This piece ties a drive wheel to a floor robot's chassis; 1,200 a year. Measure y aft from mid-machine, heights from the floor.

- Chassis plate: underside at 251 mm, slots 30.2 × 10.2 mm at y −100 and 185.
- Nose plate: underside at 190 mm, y −345 to −150.
- Wheel axle: y 195, height 85. Its M16 end has flats 14 mm apart, facing fore and aft, and takes a nut. The brake has three M5 threads on an 80 mm circle, one at the top.
- Side-brush bracket: 48 mm wide at y −270, heights 75 to 123, on the outer face.
- A scrub deck rises underneath, y −132 to 106, to 148 mm. Its 59 mm motor, at y −36, rises to a centre height of 177 mm.
- Cable grommets: 26 mm holes at y 195, height 200, and y −220, height 165.

The tyre's load, up to 1,240 N, acts 68 mm outside the outer face.

Everything this piece joins lies in one upright plane, so it is a single flat plate, laser-cut from 10 mm S235 and welded to both chassis plates.

The wheel load sets the thickness. 1,240 N at 73 mm from the plate's middle is 91 N m. Across the top brake screw the plate is about 111 mm wide net, so its modulus is 111 × 10² / 6 = 1,850 mm³ and the stress 49 MPa. That leaves room for kerb shocks.

Two tenons, 30 mm long and 8 mm high, drop into the chassis slots and place the rail without a jig. The axle hole is 16.3 mm with flats 14.3 mm apart, so the axle can't turn under motor torque.

The lower edge runs at 152 mm over the deck, 4 mm clear, and arches to 214 mm over the motor. Ahead of that it drops to 80 mm to back the brush bracket. The outline's edges are broken 0.3 mm, because hands reach in here.

The part in CadQuery (millimetres):

```python
"""Side rail, drawn lying flat: x runs aft from mid-machine (the brief's y), y up from the floor."""

import cadquery as cq

CLEAR = {3: 3.4, 4: 4.5, 5: 5.5, 6: 6.6, 8: 9}


def rounded_view(points, radii):
    """A polygon whose corners have these radii (0 leaves one sharp)."""
    view = cq.Sketch().polygon([*points, points[0]])
    for point, radius in zip(points, radii):
        if radius:
            view = view.vertices(cq.selectors.NearestToPointSelector((*point, 0))).fillet(radius).reset()
    return view


PLATE_Z = 251
RAIL_T = 10
NOSE_Z, NOSE_T = 200, 10  # upper face
EDGE_BREAK = 0.3  # brushed onto cut pieces that a hand meets and that are too long for the tumbler
WHEEL_Y, WHEEL_R = 195, 85
BRUSH_Z = 78
TENON = (30, 8)
TENON_Y = (-100, 185)
RAIL_WAY, RAIL_WAYS = 26, [(WHEEL_Y, 200), (-220, 165)]
ROLLER_Y = (-82, 10)
MOTOR_Y = sum(ROLLER_Y) / 2

BRAKE_PCD = 80
AXLE_FLATS = 14

under_nose, arch = NOSE_Z - NOSE_T, PLATE_Z - 37
outline = [(-320, under_nose), (-320, 110), (-300, BRUSH_Z + 2), (-240, BRUSH_Z + 2), (-190, 152), (MOTOR_Y - 70, 152), (MOTOR_Y - 42, arch), (MOTOR_Y + 42, arch), (MOTOR_Y + 70, 152),
           (124, 152), (WHEEL_Y - 50, 52), (WHEEL_Y + 48, 52), (WHEEL_Y + 56, PLATE_Z), (-140, PLATE_Z), (-140, under_nose)]

wheel_centre = cq.Workplane("XY", origin=(WHEEL_Y, WHEEL_R, 0))
axle_hole = (
    wheel_centre.circle(8.15).extrude(RAIL_T)
    .intersect(cq.Workplane("XY", origin=(WHEEL_Y, WHEEL_R, 0)).rect(AXLE_FLATS + 0.3, 20).extrude(RAIL_T))
)
brake_holes = (
    cq.Workplane("XY", origin=(WHEEL_Y, WHEEL_R, 0))
    .polarArray(BRAKE_PCD / 2, 90, 360, 3)
    .circle(CLEAR[5] / 2)
    .extrude(RAIL_T)
)
rail_ways = cq.Workplane("XY").pushPoints(RAIL_WAYS).circle(RAIL_WAY / 2).extrude(RAIL_T)
tenons = (
    cq.Workplane("XY")
    .pushPoints([(y, PLATE_Z) for y in TENON_Y])
    .rect(TENON[0], 2 * TENON[1])
    .extrude(RAIL_T)
)

rail = (
    cq.Workplane("XY")
    .placeSketch(rounded_view(outline, (0, 20, 15, 15, 40, 15, 20, 20, 15, 10, 15, 15, 0, 0, 6)))
    .extrude(RAIL_T)
    .union(tenons)
)
# Takes the corner off the cut outline, on both broad faces.
rail = rail.faces("|Z").edges().chamfer(EDGE_BREAK)

result = rail.cut(axle_hole).cut(brake_holes).cut(rail_ways)
```
